- Joins a landing leg to the middle of its skid, for good. Datum: the skid's axis, z up the leg.
- Skid: 16 mm round tube, running straight through, fore and aft.
- Leg: 25 mm round tube, square to the skid, its end at z = 16. It has a 2.5 mm cross hole, side to side, at z = 25.
- Both are stock tubes, within 0.1 mm of size.
- The ground lies 13 mm from the skid's axis. The leg leans 18 degrees.
- Landing: 47 N up, acting 158 mm along the skid. Drifting adds 23.5 N sideways.
- The skid must stay in line with the aircraft.
- It should be light, and will stand in wet grass. 500 a year.

Two stock tubes of uncertain size cannot both be gripped by one clamp, so both are bonded. The bores are 25.2 and 16.2 mm, which leaves about 0.1 mm all round for epoxy.

The part is aluminium 6061-T6, turned for the leg's socket, then milled and bored across. A 27 mm barrel leaves shells only 0.9 mm thick round 19 mm of leg. Landing on one end of the skid presses them with about 6 x 7,430 / (25 x 19²) = 5 MPa at the edges. The bonded leg backs them up, but this joint needs a proof load.

A 2 mm slit runs from the mouth down into the skid's bore. One M3 screw crosses it at z = 11.5, between the two tubes. It holds the slit while the epoxy cures and then keeps peel off the bond. A spring pin through shells and leg sets the skid's direction.

The rounded foot is 19 mm across, with 1.4 mm round the skid, and clears the ground by about 3 mm.

CAD program (FreeCAD, mm):

```python
"""Skid tee."""

import math

import FreeCAD as App
import Part
from FreeCAD import Vector

M3 = 3
M3_CLEAR = 3.2
LEAD_IN = 0.4
PIN_D = 2.5
PIN_FROM_END = 9  # of the tube, which stands on its shoulder
TUBE_D = 25
SKID_D = 16
TEE_D, TEE_TOP, TEE_FOOT, TEE_FOOT_R, TEE_COVE_Z, TEE_COVE_R = 27, 35, 19, 8, 2, 6
TEE_FLOOR = 16
TEE_PLAY = 0.2  # room for epoxy round stock 25 and 16 mm tube, each within 0.1 of its size
TEE_PIN_Z = TEE_FLOOR + PIN_FROM_END  # the pin's chamfers stand out of the thin shells
TEE_BORE, SKID_BORE = TUBE_D + TEE_PLAY, SKID_D + TEE_PLAY
TEE_SLIT, TEE_SCREW_Z, TEE_SEAT_X, TEE_SEAT_D = 2, 11.5, -11.5, 6

X, Y = Vector(1, 0, 0), Vector(0, 1, 0)

tee = Part.makeCylinder(TEE_D / 2, TEE_TOP + TEE_FOOT / 2, Vector(0, 0, -TEE_FOOT / 2))

# A rounded foot that sweeps out to the leg's socket
half = TEE_FOOT / 2
flat = half - TEE_FOOT_R
wide = half + TEE_COVE_R
cove_top = TEE_COVE_Z + TEE_COVE_R
top = TEE_COVE_Z + TEE_TOP
foot_mid = flat + TEE_FOOT_R * math.sqrt(0.5)
cove_mid = TEE_COVE_R * math.sqrt(0.5)


def point(x, z):
    return Vector(x, -TEE_D, z)


def line(a, b):
    return Part.LineSegment(point(*a), point(*b)).toShape()


def arc(a, b, c):
    return Part.Arc(point(*a), point(*b), point(*c)).toShape()


profile = Part.Wire([
    line((-flat, -half), (flat, -half)),
    arc((flat, -half), (foot_mid, -foot_mid), (half, -flat)),
    line((half, -flat), (half, TEE_COVE_Z)),
    arc((half, TEE_COVE_Z), (wide - cove_mid, TEE_COVE_Z + cove_mid), (wide, cove_top)),
    line((wide, cove_top), (wide, top)),
    line((wide, top), (-wide, top)),
    line((-wide, top), (-wide, cove_top)),
    arc((-wide, cove_top), (cove_mid - wide, TEE_COVE_Z + cove_mid), (-half, TEE_COVE_Z)),
    line((-half, TEE_COVE_Z), (-half, -flat)),
    arc((-half, -flat), (-foot_mid, -foot_mid), (-flat, -half)),
])
tee = tee.common(Part.Face(profile).extrude(Y * (2 * TEE_D)))

# Bores for 25 mm and 16 mm tube
tee = tee.cut(Part.makeCylinder(TEE_BORE / 2, TEE_TOP - TEE_FLOOR, Vector(0, 0, TEE_FLOOR)))
tee = tee.cut(
    Part.makeCone(TEE_BORE / 2, TEE_BORE / 2 + LEAD_IN, LEAD_IN, Vector(0, 0, TEE_TOP - LEAD_IN))
)
tee = tee.cut(Part.makeCylinder(SKID_BORE / 2, 2 * TEE_D, Vector(0, -TEE_D, 0), Y))

# Both tubes are bonded in, which ties the two shells together. The screw holds the slit while the epoxy cures, and then keeps peel off the bond
tee = tee.cut(Part.makeBox(TEE_SLIT, 2 * TEE_D, TEE_TOP, Vector(-TEE_SLIT / 2, -TEE_D, 0)))
seat = Vector(TEE_SEAT_X, 0, TEE_SCREW_Z)
tee = tee.cut(Part.makeCylinder(TEE_SEAT_D / 2, TEE_D, seat, -X))
tee = tee.cut(Part.makeCylinder(M3_CLEAR / 2, -TEE_SEAT_X, seat, X))
tee = tee.cut(Part.makeCylinder(M3 / 2, TEE_D, Vector(0, 0, TEE_SCREW_Z), X))
tee = tee.cut(Part.makeCylinder(PIN_D / 2, 2 * TEE_D, Vector(-TEE_D, 0, TEE_PIN_Z), X))

result = tee.removeSplitter()
Part.show(result)
```
